Between a robot's tool flange and its welding torch we need a rigid distance piece. The flange is 78 mm across with a 40 mm bore, six M4 threads on a 68 mm circle and one 5 mm dowel at 34 mm radius. Opposite the dowel, at 35 mm radius, a 4 mm gauge pin must be able to pass. The torch's collision sensor is 58 mm across, sits 80 mm in front of the flange, and takes four M4 screws on a 49 mm circle. A 30 mm cable comes through the flange and ends 12 mm in front of it in a live brass joint, up to 25 mm thick, which runs on to the sensor. The sensor's thin lead has to get out sideways 22 mm from the flange. Load: 4 kg, or about 10 N m with the arm accelerating. Spatter and heat; 400 a year.

Everything here is round and on one axis, so it is turned from 6061-T6, then drilled. The bore is 34 mm. The cable passes, and the live joint keeps 4.5 mm of air all round.

A spigot 3 mm long centres it in the flange's 40 mm bore, and the dowel fixes its angle. The foot is 78 across and 9 thick. Above it the body is 58, which matches the sensor and leaves room for the six screw heads.

The wall is closed all round, because the joint behind it is live. Windows 10 and 22 mm high on both sides would save about 90 g. But with their floors 13 mm from the axis they would bare the joint, whose surface is at 12.5: a finger could touch it, and spatter could bridge the 4.5 mm of air and put welding current into the arm.

The only opening is a 10 mm hole, 22 mm from the flange, for the sensor's lead and a small plug on its end. The lead is drawn out through it as the torch goes in. The hole is then filled round the lead with neutral-cure silicone, which shuts out fingers and spatter and keeps the lead off the edge.

Even at the hole the section modulus is about 14,000 mm³, so 10 N m gives about 0.7 MPa. The front end holds the sensor's M4 threads, 8 deep.

CAD program (CadQuery, mm):

```python
"""Torch mount."""

import math
import cadquery as cq


def ring(d, count, start=0):
    angles = [math.radians(start + 360 * k / count) for k in range(count)]
    return [(d / 2 * math.cos(a), d / 2 * math.sin(a)) for a in angles]


PITCH = {4: 0.7}
CLEAR = {4: 4.5}
FIT = 0.04  # a pilot is this much under its H7 seat
TOOL_FLANGE_D, TOOL_BORE = 78, 40
FLANGE_T = 9
MOUNT_L, MOUNT_D = 80, 58
MOUNT_BORE = 34
MOUNT_HOLES = ring(68, 6)
MOUNT_DOWEL = (0, 34)
MOUNT_MASTER = (0, -35)
MOUNT_TAPS = ring(49, 4, 45)

# turned body: tube, flange and pilot
tube = cq.Workplane("XY").circle(MOUNT_D / 2).extrude(MOUNT_L).faces(">Z").edges().chamfer(1)
flange = cq.Workplane("XY").circle(TOOL_FLANGE_D / 2).extrude(FLANGE_T).edges("%CIRCLE").chamfer(0.5)
pilot = (
    cq.Workplane("XY", origin=(0, 0, -3))
    .circle((TOOL_BORE - FIT) / 2)
    .extrude(3)
    .faces("<Z")
    .edges()
    .chamfer(0.5)
)
bore = cq.Workplane("XY", origin=(0, 0, -4)).circle(MOUNT_BORE / 2).extrude(MOUNT_L + 5)
mount = (
    tube.union(flange)
    .union(pilot)
    .cut(bore)
    .edges(cq.selectors.RadiusNthSelector(0))
    .chamfer(0.5)
)

# flange holes: screws and master pin, then the dowel
mount = mount.cut(
    cq.Workplane("XY").pushPoints(MOUNT_HOLES + [MOUNT_MASTER]).circle(CLEAR[4] / 2).extrude(FLANGE_T)
)
mount = mount.cut(cq.Workplane("XY").pushPoints([MOUNT_DOWEL]).circle(5 / 2).extrude(FLANGE_T))

# tapped holes in the end; the tap drill goes on three pitches below the thread
tap_d, tap_depth = 4, 8
drill_d = tap_d - PITCH[tap_d]
drilled = tap_depth + 3 * PITCH[tap_d]
tap = (
    cq.Workplane("XZ")
    .polyline([
        (0, 0),
        (tap_d / 2, 0),
        (tap_d / 2, -tap_depth),
        (drill_d / 2, -tap_depth),
        (drill_d / 2, -drilled),
        (0, -drilled - 0.18 * drill_d),
    ])
    .close()
    .revolve(360, (0, 0, 0), (0, 1, 0))
)
for x, y in MOUNT_TAPS:
    mount = mount.cut(tap.translate((x, y, MOUNT_L)))

# the only way through the wall round the live joint; filled with silicone round the sensor's lead
lead_hole = cq.Workplane("YZ", origin=(-MOUNT_D / 2 - 1, 0, 22)).circle(10 / 2).extrude(15)
mount = mount.cut(lead_hole)

result = mount
```
